- Drives a gripper's two jaws in opposite directions through two facing racks. Datum: the shoulder of the reducer's output shaft, Z along the shaft.
- Shaft: 8 mm, 13 mm long, with a 3 × 3 × 12 mm key from z = 0.8 that stands 1.2 mm out of it. The key is round at its lower end and square at the upper. Retaining compound holds the pinion on the shaft and fills the play, so that the key can't bed in.
- Bearing 15 × 24 × 5 mm, from z = 0.5 to 5.5, pressed on. Its outer ring mustn't be touched.
- Racks: module 1, 20 degrees, reference lines 9.5 mm to either side of the axis, from z = 6 to 13. The slides pass over at z = 13.
- The pinion is pushed up between the racks at assembly. Its pocket is 22 mm across.
- Torque 6.65 N m rated, 6.96 N m at most; one rack may take all of it. Each rack travels 32.5 mm, to and fro.
- Greased; 500 a year.

With the rack lines at 9.5 mm, 19 plain teeth would fit. Eighteen teeth with a profile shift of 0.5 fit too. They roll at 9 mm, so 6.65 N m gives each rack 370 N and not 350 N, and the shift thickens the tooth roots.

One rack alone can take 6.96 / 0.009 = 773 N. That calls for hard flanks over a tough core: 16MnCr5, turned, broached and hobbed, then case-hardened, and ground in the bore and on the bearing's seat.

The teeth are 6.5 mm wide and end at z = 12.5, 0.5 mm under the slides. Their upper tips are chamfered to enter the racks. A 16.3 mm collar stops the bearing's inner ring. It is smaller than the 16.5 mm tooth root, so the hob runs out over it.

The key takes 6.96 N m at 4.6 mm, about 1,510 N, or 124 MPa on its flank. The keyway lies under a tooth, where there is most metal.

The model, in FreeCAD:

```python
"""Pinion."""

import math
import FreeCAD as App
import Part
from FreeCAD import Vector

LEAD = 0.3  # lead-in chamfers
PRESS = 0.01
RACK_H = 7
MODULE, TEETH, SHIFT, PRESSURE_ANGLE, BACKLASH = 1, 18, 0.5, 20, 0.04
PITCH_R = MODULE * TEETH / 2
PINION_D = MODULE * (TEETH + 2 + 2 * SHIFT)
PINION_GAP = 0.5  # the teeth run clear under the slides
PINION_H, PINION_FACE, PINION_HUB_L, PINION_COLLAR_D = 13 - PINION_GAP, RACK_H - PINION_GAP, 5.5, 16.3
OUTPUT_D = 8
KEY_W = 3
KEYWAY_TO = 5.4
BIG_BEARING = (15, 24, 5)


def pinion_teeth(z):
    """Involute teeth, one of them on the X axis."""
    alpha = math.radians(PRESSURE_ANGLE)
    base, root, tip = PITCH_R * math.cos(alpha), PINION_D / 2 - 2.25 * MODULE, PINION_D / 2
    involute = lambda a: math.tan(a) - a
    half = (MODULE * (math.pi / 2 + 2 * SHIFT * math.tan(alpha)) - BACKLASH) / (2 * PITCH_R) + involute(alpha)
    flank = [(r, half - involute(math.acos(base / r))) for r in (base + (tip - base) * (k / 6) ** 2 for k in range(7))]
    polar = lambda r, a: Vector(r * math.cos(a), r * math.sin(a), z)
    step = 2 * math.pi / TEETH
    edges = []
    for mid in (k * step for k in range(TEETH)):
        rising = [polar(r, mid - a) for r, a in flank]
        falling = [polar(r, mid + a) for r, a in reversed(flank)]
        rising_curve = Part.BSplineCurve()
        rising_curve.interpolate(rising)
        falling_curve = Part.BSplineCurve()
        falling_curve.interpolate(falling)
        edges += [
            Part.LineSegment(polar(root, mid - half), rising[0]).toShape(),
            rising_curve.toShape(),
            Part.Arc(rising[-1], polar(tip, mid), falling[0]).toShape(),
            falling_curve.toShape(),
            Part.LineSegment(falling[-1], polar(root, mid + half)).toShape(),
            Part.Arc(polar(root, mid + half), polar(root, mid + step / 2), polar(root, mid + step - half)).toShape(),
        ]
    return Part.Face(Part.Wire(edges))


hub_d = BIG_BEARING[0] + PRESS  # m5
hub = Part.makeCylinder(hub_d / 2, PINION_HUB_L)
collar = Part.makeCylinder(PINION_COLLAR_D / 2, PINION_H - PINION_FACE - PINION_HUB_L, Vector(0, 0, PINION_HUB_L))
teeth = pinion_teeth(PINION_H - PINION_FACE).extrude(Vector(0, 0, PINION_FACE))
pinion = hub.multiFuse([collar, teeth]).removeSplitter()
pinion = pinion.cut(Part.makeCylinder(OUTPUT_D / 2, PINION_H + 2, Vector(0, 0, -1)))

tip = PINION_D / 2  # the teeth are chamfered where they enter the racks
corner = Vector(0, 0, PINION_H - 2 * LEAD)
ring = Part.makeCylinder(tip + LEAD, 2 * LEAD, corner).cut(Part.makeCone(tip + LEAD, tip - LEAD, 2 * LEAD, corner))
pinion = pinion.cut(ring)

# both rims of the hub's end face
rims = [e for e in pinion.Edges if isinstance(e.Curve, Part.Circle) and abs(e.CenterOfMass.z) < 1e-4]
pinion = pinion.makeChamfer(LEAD, rims)

pinion = pinion.cut(Part.makeBox(KEYWAY_TO, KEY_W, PINION_H, Vector(0, -KEY_W / 2, 0)))

result = pinion
Part.show(result)
```
